Each pad on a chip under test is reached by one slender contact, which is also its own spring. A probe head holds 352 at 0.25 mm pitch; 105,600 are needed a year.

Heights are from the card seat:
- The card's pad is at 0.57 mm, the chip's beyond 11.2.
- Four ceramic guides with 0.08 mm holes: 0.6 to 0.85, 2.2 to 2.45, 10.25 to 10.5 and 10.95 to 11.2. The first is moved 0.18 mm sideways after threading; the others are in line.
- Threaded by hand from the card side, and must not fall out point down.
- Force 3 to 12 cN at 0.15 mm of travel, with full return.
- 0.4 A, up to 180 °C; neighbours may touch between the second and third guides.
- Cleaning wears the tip. At least 0.4 mm must be usable before the wafer, pushed 0.15 mm past touch, comes near the last guide.
- The shop can't apply polymer coatings.

A straight wire that buckles in the 7.8 mm between the middle guides gives a nearly constant force. In tungsten, 0.053 mm across, that is about 3π²EI/L² = 29.6 × 400,000 × 3.87 × 10⁻⁷/7.8² = 0.075 N. A 0.040 wire would give only 2.4 cN.

The wire is cut from straightened stock, headed hot and pointed. The head, 0.13 mm across and 0.035 high, can't pass the first guide's hole and still leaves 0.12 mm to the next head. The tip stands 0.7 mm out: after 0.4 mm of wear and 0.15 of travel, 0.15 mm remains to the guide. It tapers to 0.015 mm over 0.4 mm, which helps threading and presses hard on the pad while new.

In the head, the shifted guide makes the wire lean 6.6° and then bow slightly, so it always buckles the same way. The wire is gilded, and a carbon film insulates the free span. Its fatigue life is still to be tested.

The part in build123d (millimetres):

```python
"""Beam. Straight wire, drawn as the guides bend it, about the middle of its hole in the second guide, 2.325 mm from the card seat; z points to the chip. The wafer buckles it, and it springs back."""

import math
from build123d import *

BASE_T, SHIM_T, SPACER_T, TIP_GUIDE_T = 2.2, 0.2, 7.6, 0.7
OFFSET_T = BACKING_T = GUIDE_WEB = 0.25  # all four guides are so thick where the beams pass
SHIM_Z = BASE_T + OFFSET_T
SPACER_Z = SHIM_Z + SHIM_T
BACKING_Z = SPACER_Z + SPACER_T
TIP_GUIDE_Z = BACKING_Z + BACKING_T
FACE_Z = TIP_GUIDE_Z + TIP_GUIDE_T
BEAM_D = 0.053  # 2.1 mil, insulated between the guides
BEAM_HEAD_D, BEAM_HEAD_H, POINT_D, POINT_L = 0.13, 0.035, 0.015, 0.4
TIP_PROUD = 0.7
SHIFT = 0.13  # the first guide is held so far out of line along each of the head's two axes, 0.18 in all: the beams grip their holes and all buckle one way
LEDGE_T = 0.6
UP = (Align.CENTER, Align.CENTER, Align.MIN)


def polar(r, angle):
    return r * math.cos(math.radians(angle)), r * math.sin(math.radians(angle))


BOW_Z = SHIM_Z - GUIDE_WEB / 2
LEAN = math.degrees(math.atan2(math.hypot(SHIFT, SHIFT), BASE_T - LEDGE_T))
LEAN_COS, LEAN_SIN = polar(1, LEAN)
BOW_BACK = math.degrees(math.acos((1 + LEAN_COS) / 2))
BOW_R = (BACKING_Z - BOW_Z) / (LEAN_SIN + 2 * math.sin(math.radians(BOW_BACK)))
TAIL_L, TIP_L = (BOW_Z - LEDGE_T) / LEAN_COS + BEAM_HEAD_H, FACE_Z + TIP_PROUD - BACKING_Z

with BuildPart() as beam:
    tail = Plane((-TAIL_L * LEAN_SIN, 0, -TAIL_L * LEAN_COS), z_dir=(LEAN_SIN, 0, LEAN_COS))
    with BuildLine(Plane.XZ):
        run = Line((tail.origin.X, tail.origin.Z), (0, 0))
        for turn in (LEAN + BOW_BACK, -BOW_BACK):
            run = JernArc(run @ 1, run % 1, BOW_R, turn)
        run = Line(run @ 1, run @ 1 + (run % 1) * (TIP_L - POINT_L))
    with BuildSketch(tail):
        Circle(BEAM_D / 2)
    sweep()
    with Locations((0, 0, FACE_Z + TIP_PROUD - POINT_L - BOW_Z)):
        Cone(BEAM_D / 2, POINT_D / 2, POINT_L, align=UP)
    with Locations(tail):
        Cylinder(BEAM_HEAD_D / 2, BEAM_HEAD_H, align=UP)

result = beam.part
```
